- Closes a box of four switching poles, 400 V and 160 A, against arcs and fingers. Rooms up to 40 °C; 6,000 a year.
- Datum: the middle of the box's rim, 108 x 124 mm. Poles at x ±13 and ±39; bosses for 2.9 tapping screws at x 0 and ±26, y ±38.5.
- Depths below the rim: a carrier 14 wide, sliding along x, at 9.2; arc plates, from y ±11 to ±26, at 13; fixed contacts at 22.5. The lid must hold the plates and contacts down and keep the carrier from rolling.
- Each pole's room is 24.4 wide. Above the contact the lid must close a slot, 12.7 wide, in the cross wall at y ±42.5, and the cable entry, 16.9 wide, in the end wall. At the +y end a link 14 x 4 lies on the contact there.
- In each pole a 4 mm key reaches M8 terminal screws at y ±51.75, which must not fall out.
- In each pole a fuse, 6.35 x 31.8, stands on the contact at y -36.2, shut off from the arc. A spring leaf 8 wide, screwed on at y -10.5, presses on it with up to 7 N (estimate). Leads run over the lid; a housing covers them and the leaves and fuses, which are live.

Everything the lid must hold lies at a different depth, so I make it a 2 mm plate with fingers, injection moulded in flame-retardant PA6-GF30, which insulates and stays stiff when warm.

In each break one finger ends 0.1 mm above the arc plates and steps down to the contact's nose. Pads over the partitions close the carrier's slot, 0.2 above it. Ribs lap its sides by 2.5 and stop it rolling; their draft opens the play from 0.15 at the plate to 0.23 to 0.25 where they lap. A tongue closes each cross wall's slot down to the contact, and at the +y end a rib closes each cable entry to 0.3 above the link. At the -y end, where no link lies, the same rib ends 18.2 deep and leaves 4.3 open above the contact. No finger passes, but the entry is not closed: the ribs at that end must reach 4 deeper.

The key holes are 6 across: the key passes, an M8 screw cannot. A collar under each gives the screw a face to back against, which pushes the terminal open.

Each fuse stands in a tube, 7.1 wide at its mouth, that reaches down to 0.1 above the contact, so the arc's gas is kept off it. The leaf's screw boss is blind for the same reason, and two low fences keep the leaf straight. Lips 2.5 deep beside the walls locate the lid and lengthen the surface path from pole to pole.

The model, in CadQuery:

```python
"""Pole lid. Its fingers steady the contacts, hold the arc plates down and close the carrier's guide"""

import cadquery as cq

BOTH = (1, -1)
WALL = 2
RIB = 1.6
CORNER_R = 1
ROOT_R = 0.5
SEAT_R = 0.25
DRAFT = 0.5
SKIN_DRAFT = 1
LEFT = -166
SPLIT = 50
HALF = 62  # half the box's length, along y
DECK = 18
BODY_TOP = 60
LID_TOP = 62
PITCH = 26
BODY_W = (SPLIT - LEFT) / 2
POLES = [(k - 1.5) * PITCH for k in range(4)]
PARTITIONS = (-PITCH, 0, PITCH)
CHAMBER_W = 24.4
CHAMBER_END = 41.7
POCKET_START = 43.3
INNER_WALL_Y = (CHAMBER_END + POCKET_START) / 2
BOSS_Y = 38.5
BOSS_PILOT = 2.5
SCREW_CLEAR = 3.2
BODY_BOSSES = [(x, s * BOSS_Y) for x in PARTITIONS for s in BOTH]
KEY_ACCESS = 6  # holes in the lids
BAR_W, BAR_T = 14, 4  # fixed contacts and bridging links
BLADE_LEVEL = 33.5
CONTACT_LEVEL = BLADE_LEVEL + BAR_T / 2
NOSE_FROM = 3.5
BLADE_WAIST = 12
SEAT_FROM, SEAT_Y = NOSE_FROM + 0.5, 21.5  # ribs that hold the contact's nose
LID_LIP_X, LID_LIP_T, LID_LIP_L, LID_LIP_H = CHAMBER_W / 2 - 1.1, 1.2, 24, 2.5
LID_FINGER = (-3, 9.3)  # over the arc plates and the contact's nose
CARRIER_W = 14
CARRIER_H = 30.6
CARRIER_PLAY, LID_GUIDE_L, LID_GUIDE_LAP = 0.15, 12, 2.5
ARC_FROM = 11
ARC_TO = 26
ARC_H = 27
CAGE_L = 15.5
CAGE_Y = 51.75
SCREW_COLLAR = (9, 1.5)
FUSE_Y = -36.2
FUSE_FOOT = BLADE_LEVEL + BAR_T
FUSE_WELL_D, FUSE_WELL_BORE, FUSE_WELL_TOP = 9.6, 7.1, 63.5
FUSE_LEAF_W = 8
FUSE_FENCE, FUSE_FENCE_Y, FUSE_FENCE_H = (1.2, 13), -15, 3
FUSE_SCREW_Y, FUSE_BOSS_D, FUSE_PILOT_DEEP = -10.5, 6.2, 10


def rect(x0, x1, y0, y1):
    """A rectangle between its edges."""
    return rects(abs(x1 - x0), abs(y1 - y0), [((x0 + x1) / 2, (y0 + y1) / 2)])


def rects(w, h, centres):
    return cq.Workplane("XY").pushPoints(centres).rect(w, h)


def discs(d, centres):
    return cq.Workplane("XY").pushPoints(centres).circle(d / 2)


def pad(sketch, start, end, draft=0, r=0):
    """Extrudes a sketch from one height to another; with draft it narrows on the way, and r rounds its end."""
    prism = sketch.extrude(abs(end - start), taper=draft)
    if r:
        prism = prism.faces(">Z").edges().fillet(r)
    if end < start:
        prism = prism.mirror("XY")
    return prism.translate((0, 0, start))


def at_poles(x, y):
    """A place at each of the eight contacts of a switch."""
    return [(pole + x, s * y) for pole in POLES for s in BOTH]


def lid_fingers():
    """What hangs over one contact, on a patch of the lid."""
    blade, arc_plates = BLADE_LEVEL + BAR_T - BODY_TOP, DECK + WALL + ARC_H - BODY_TOP
    fingers = pad(rect(-CHAMBER_W / 2, CHAMBER_W / 2, 1, HALF - 0.13), 0, WALL / 2)
    for y, length in ((SEAT_Y, LID_LIP_L), (CAGE_Y, CAGE_L - 1)):  # lips beside each wall locate the lid and lengthen the way from pole to pole
        fingers = fingers.union(pad(rects(LID_LIP_T, length, [(k * LID_LIP_X, y) for k in BOTH]), 0, -LID_LIP_H, SKIN_DRAFT))
    roots = cq.selectors.BoxSelector((-CHAMBER_W / 2 + 0.2, 1.5, -0.1), (CHAMBER_W / 2 - 0.2, HALF - 0.5, 0.1))
    return (
        fingers
        .union(pad(rect(*LID_FINGER, SEAT_Y - WALL / 2, SEAT_Y + WALL / 2), 0, blade, DRAFT))
        .cut(pad(rect(-PITCH / 2, SEAT_FROM + 0.5, ARC_FROM, ARC_TO), blade, arc_plates + 0.1, DRAFT, r=CORNER_R))
        .union(pad(rects(BLADE_WAIST - 0.2, WALL - 0.1, [(0, INNER_WALL_Y)]), 0, blade, DRAFT))
        .union(pad(discs(SCREW_COLLAR[0], [(0, CAGE_Y)]), 0, -SCREW_COLLAR[1], SKIN_DRAFT))  # the screw backs against it and pushes the cage open
        .union(pad(rects(BAR_W, RIB, [(0, HALF - 1.5)]), 0, blade + BAR_T + 0.3, DRAFT))
        .edges(roots)
        .fillet(ROOT_R)
    )


def fuse_well():
    """Shuts a control fuse off from the arc; beside it a blind boss for its contact's screw, and two fences that hold the contact straight and the leads off it. On a patch of the lid."""
    top, foot = LID_TOP - BODY_TOP, FUSE_FOOT + 0.1 - BODY_TOP
    fences = [(s * (FUSE_LEAF_W + FUSE_FENCE[0] + 0.6) / 2, FUSE_FENCE_Y) for s in BOTH]
    roots = cq.selectors.BoxSelector((-9, -45, -0.1), (9, -5, top + 0.1))
    # the two upright corners where the well's round wall meets its flat sides
    creases = cq.selectors.BoxSelector((-4, -40.5, foot / 2 - 1), (4, -38.5, foot / 2 + 1))
    return (
        pad(rect(-FUSE_WELL_D, FUSE_WELL_D, FUSE_Y - FUSE_WELL_D, FUSE_SCREW_Y + FUSE_BOSS_D), 0, top)
        .union(pad(discs(FUSE_WELL_D, [(0, FUSE_Y)]), 0, foot, DRAFT))
        .union(pad(rect(-FUSE_WELL_BORE / 2, FUSE_WELL_BORE / 2, -INNER_WALL_Y, FUSE_Y), 0, foot, DRAFT))
        .union(pad(discs(FUSE_WELL_D, [(0, FUSE_Y)]), top, FUSE_WELL_TOP - BODY_TOP, SKIN_DRAFT))
        .union(pad(discs(FUSE_BOSS_D, [(0, FUSE_SCREW_Y)]), 0, top - FUSE_PILOT_DEEP - RIB, DRAFT, r=CORNER_R))
        .union(pad(rects(*FUSE_FENCE, fences), top, top + FUSE_FENCE_H, SKIN_DRAFT))
        .edges(roots + creases)
        .fillet(SEAT_R)
    )


fingers, well, carrier = lid_fingers(), fuse_well(), CONTACT_LEVEL + CARRIER_H / 2 - BODY_TOP
outline = cq.Sketch().rect(BODY_W - 0.2, 2 * HALF - 0.2).vertices().fillet(1.4)
lid = (
    pad(cq.Workplane("XY").placeSketch(outline), 0, LID_TOP - BODY_TOP, SKIN_DRAFT)
    .union(pad(rects(WALL - 0.2, CARRIER_W + 0.8, [(x, 0) for x in PARTITIONS]), 0, carrier + 0.2, DRAFT))
    .union(pad(rects(LID_GUIDE_L, RIB, at_poles(0, (CARRIER_W + RIB) / 2 + CARRIER_PLAY)), 0, carrier - LID_GUIDE_LAP, DRAFT))  # keep the carrier from rolling
    .edges(cq.selectors.BoxSelector((-50, -50, -0.1), (50, 50, 0.1)))
    .fillet(ROOT_R)
)
for x in POLES:
    for part in (fingers, fingers.mirror("XZ"), well):
        lid = lid.union(part.translate((x, 0, 0)))
lid = (
    lid
    .cut(pad(discs(KEY_ACCESS, at_poles(0, CAGE_Y)), -SCREW_COLLAR[1], WALL))  # for the 4 mm key; the screws stay captive
    .cut(pad(discs(SCREW_CLEAR, BODY_BOSSES), 0, WALL))
    .cut(pad(discs(FUSE_WELL_BORE, [(x, FUSE_Y) for x in POLES]), FUSE_WELL_TOP - BODY_TOP, FUSE_FOOT - BODY_TOP, DRAFT))
    .cut(pad(discs(BOSS_PILOT, [(x, FUSE_SCREW_Y) for x in POLES]), WALL, WALL - FUSE_PILOT_DEEP, DRAFT))
)

result = lid
```
